This body holds air at 7 bar and bolts the gripper to the robot. Heights start at the robot's face, angles at +x.
- Robot: four M6, 18 deep, on a 50 mm circle from 45°; 20 mm pilot, 1.5 high; 4 mm pin on that circle at 270°.
- Piston: 40 mm seal, working between 16 and 34, loaded from the top; stop floor at 6.
- Rod cover on the open end at 49: 39.88 mm spigot down to 41, 33 mm down to 37, O-ring at 45; three M6 screws 9 deep on a 50 mm circle at 30°, 150° and 270°; 4 mm dowel 6 deep at radius 26, 230°.
- G1/8 ports for 8 mm studs at 90°, heights 9 and 39.
- Two 4 mm drop-in switches at 0° and 180°.
- Flush nameplate, 15.4 by 35.4 by 0.5, at 270°, centred at 20.5.

500 a year.

The ports decide the section. An 8 mm stud needs a hole 12.5 mm deep, and a 64 mm round leaves only 12 mm of wall. A rib at 35 mm from the axis makes it 15 mm, so 2.5 mm remains for a 3 mm air hole.

An extruded 6063-T6 profile brings that rib and both switch slots along its whole length. It is solid, so boring it blind leaves the floor in one piece, with no end cap to seal. Under the robot's pilot the floor is 4 mm thick. At 7 bar it sees about 0.75 × 0.7 × 20² / 4² = 13 MPa.

The bore is finished to Ra 0.2 and clear anodised for the seal. A 20° lead-in at the top starts the seal and the O-ring. An undercut 0.4 mm deep with 20° ramps carries the seal past the upper air hole during assembly. In use the seal stays below it.

The M6 threads on the 50 mm circle keep 2 mm of wall to the plain bore.

CAD program (build123d, mm):

```python
"""Cylinder."""

import math
from build123d import *

JAWS = 3
JAW_ANGLE = 90  # of the first jaw, from +x
BOLT_ANGLE = JAW_ANGLE - 180 / JAWS  # bolts and screws lie between the jaws
EDGE = 0.5  # lead-in of tapped holes
SMALL_EDGE = 0.3
SEAL_LEAD, SEAL_LEAD_ANGLE = 1.5, 20  # where a seal slides on
POINT = 140  # drill point
PITCH = {3: 0.5, 5: 0.8, 6: 1, 8: 1.25}  # ISO metric coarse
CYL_D, CYL_FLATS, CYL_H = 64, 60, 49
BORE = 40  # H9 and Ra 0.2 before anodising
FLOOR, FLOOR_FILLET = 6, 0.8
BASE_PILOT_D, BASE_PILOT_DEPTH = 20, 2  # H7, for the robot's adapter plate
BASE_HOLES, BASE_ANGLE, BASE_PCD, BASE_M, BASE_THREAD = 4, 45, 50, 6, 18  # bolt the gripper to that plate
BASE_PIN_ANGLE = 270  # hole on the bolt circle, 4 H7, for the pin that clocks the gripper on that plate
RIB_W, RIB_Y, RIB_FLANK, RIB_FILLET = 20, 35, 30, 2  # rib along the rear, which gives the ports their depth
PORT_D = 9.728
PORT_DRILL = 8.8
PORT_THREAD, PORT_DEPTH, ORIFICE_D = 11, 12.5, 3  # 8.5 of full thread above the tap's lead, for the 8 mm stud of ISO 1179
PORT_Z = (9, 39)  # open, close
UNDERCUT_W, UNDERCUT_DEPTH = 3.6, 0.4  # ramped, in the bore: the packing goes in clear of the upper orifice's edge
SWITCH_MOUTH = 3
SWITCH_D, SWITCH_SUNK = 4.2, 2.5  # 4 mm C-slot for a drop-in cylinder switch
PLATE_W = 16
PLATE_L = 36
PLATE_T = 0.5
PLATE_Z = 20.5
BOLT_PCD = 50
BOLT_M = 6
BOLT_THREAD = 12
DOWEL_D = 4
DOWEL_DRILL, DOWEL_HOLE, DOWEL_SLIP = 3.8, 7, 0.1  # slip: the rod cover's dowel is free in its hole, as the spigot centres the cover
LOWER_DOWEL = (26, 230)
SEAL_RISE = SEAL_LEAD * math.tan(math.radians(SEAL_LEAD_ANGLE))
UNDERCUT_L = UNDERCUT_W + 2 * UNDERCUT_DEPTH / math.tan(math.radians(SEAL_LEAD_ANGLE))  # with its ramps
UP = (Align.CENTER, Align.CENTER, Align.MIN)
DOWN = (Align.CENTER, Align.CENTER, Align.MAX)


def polar(r, angle, z=0):
    return (r * math.cos(math.radians(angle)), r * math.sin(math.radians(angle)), z)


def rims(piece, *rings):
    """The round edges about the piece's axis, each given as (diameter, z)."""
    circles = piece.edges().filter_by(GeomType.CIRCLE)
    return [e for e in circles for d, z in rings if abs(2 * e.radius - d) < 1e-4 and (e.arc_center - Vector(0, 0, z)).length < 1e-4]


def point_length(d):
    return d / 2 / math.tan(math.radians(POINT / 2))


def drilled_depth(m, thread):
    """A blind tapped hole is drilled two pitches deeper than its thread."""
    return thread + 2 * PITCH[m]


def hole_form(mouth, steps, pointed=True):
    """The room of a hole that runs down from z = 0: a 90 degree lead-in, then steps of (diameter, depth)."""
    outline, z = [(0, 0), (mouth / 2, 0)], (steps[0][0] - mouth) / 2
    for d, depth in steps:
        outline += [(d / 2, z), (d / 2, -depth)]
        z = -depth
    outline.append((0, z - point_length(steps[-1][0]) * pointed))
    with BuildPart(mode=Mode.PRIVATE) as hole:
        with BuildSketch(Plane.XZ):
            Polygon(*outline[::-1], align=None)
        revolve(axis=Axis.Z)
    return hole.part


def tapped(m, thread):
    return hole_form(m + 2 * EDGE, [(m, thread), (m - PITCH[m], drilled_depth(m, thread))])


def dowel_hole(d):
    return hole_form(DOWEL_D + 2 * SMALL_EDGE, [(d, DOWEL_HOLE), (DOWEL_DRILL, DOWEL_HOLE + 1)])


def cylinder_section():
    """The extruded profile: a round with three flats, the ports' rib and two switch slots."""
    rib_h = RIB_Y - BORE / 2
    with BuildSketch(mode=Mode.PRIVATE) as section:
        Circle(CYL_D / 2)
        Rectangle(CYL_FLATS, CYL_FLATS, mode=Mode.INTERSECT)
        with Locations((0, RIB_Y)):
            Trapezoid(RIB_W + 2 * rib_h * math.tan(math.radians(RIB_FLANK)), rib_h, 90 - RIB_FLANK, align=(Align.CENTER, Align.MAX))
        fillet(section.vertices().sort_by(Axis.Y)[-4:], RIB_FILLET)
        with PolarLocations(CYL_FLATS / 2 - SWITCH_SUNK, 2):
            Circle(SWITCH_D / 2, mode=Mode.SUBTRACT)
            Rectangle(SWITCH_D, SWITCH_MOUTH, align=(Align.MIN, Align.CENTER), mode=Mode.SUBTRACT)
    return section.sketch


section = cylinder_section()
base_hole, bolt_hole, dowel = tapped(BASE_M, BASE_THREAD), tapped(BOLT_M, BOLT_THREAD), dowel_hole(DOWEL_D + DOWEL_SLIP)
pin_hole = dowel_hole(DOWEL_D)
port = hole_form(PORT_D + 2 * SMALL_EDGE, [(PORT_D, PORT_THREAD), (PORT_DRILL, PORT_DEPTH), (ORIFICE_D, RIB_Y - BORE / 2 + 1)])
with BuildPart() as cylinder:
    extrude(section, CYL_H)
    with Locations((0, 0, FLOOR)):
        Cylinder(BORE / 2, CYL_H, align=UP, mode=Mode.SUBTRACT)
    with Locations((0, 0, CYL_H)):
        Cone(BORE / 2, BORE / 2 + SEAL_RISE, SEAL_LEAD, align=DOWN, mode=Mode.SUBTRACT)
    fillet(rims(cylinder, (BORE, FLOOR)), FLOOR_FILLET)
    with BuildSketch(Plane.XZ):  # undercut at the upper orifice
        with Locations((BORE / 2, PORT_Z[1])):
            Polygon((0, -UNDERCUT_L / 2), (UNDERCUT_DEPTH, -UNDERCUT_W / 2), (UNDERCUT_DEPTH, UNDERCUT_W / 2), (0, UNDERCUT_L / 2), align=None)
    revolve(axis=Axis.Z, mode=Mode.SUBTRACT)
    Cylinder(BASE_PILOT_D / 2, BASE_PILOT_DEPTH, align=UP, mode=Mode.SUBTRACT)
    chamfer(rims(cylinder, (BASE_PILOT_D, 0)), SMALL_EDGE)
    with PolarLocations(BASE_PCD / 2, BASE_HOLES, BASE_ANGLE):
        add(base_hole, rotation=(180, 0, 0), mode=Mode.SUBTRACT)
    with Locations(polar(BASE_PCD / 2, BASE_PIN_ANGLE)):
        add(pin_hole, rotation=(180, 0, 0), mode=Mode.SUBTRACT)
    with Locations((0, 0, CYL_H)):
        with PolarLocations(BOLT_PCD / 2, JAWS, BOLT_ANGLE):
            add(bolt_hole, mode=Mode.SUBTRACT)
        with Locations(polar(*LOWER_DOWEL)):
            add(dowel, mode=Mode.SUBTRACT)
    with Locations(*[(0, RIB_Y, z) for z in PORT_Z]):
        add(port, rotation=(-90, 0, 0), mode=Mode.SUBTRACT)
    with BuildSketch(Plane.XZ.offset(CYL_FLATS / 2)):
        with Locations((0, PLATE_Z)):
            SlotOverall(PLATE_L, PLATE_W, rotation=90)
    extrude(amount=-PLATE_T, mode=Mode.SUBTRACT)

result = cylinder.part
```
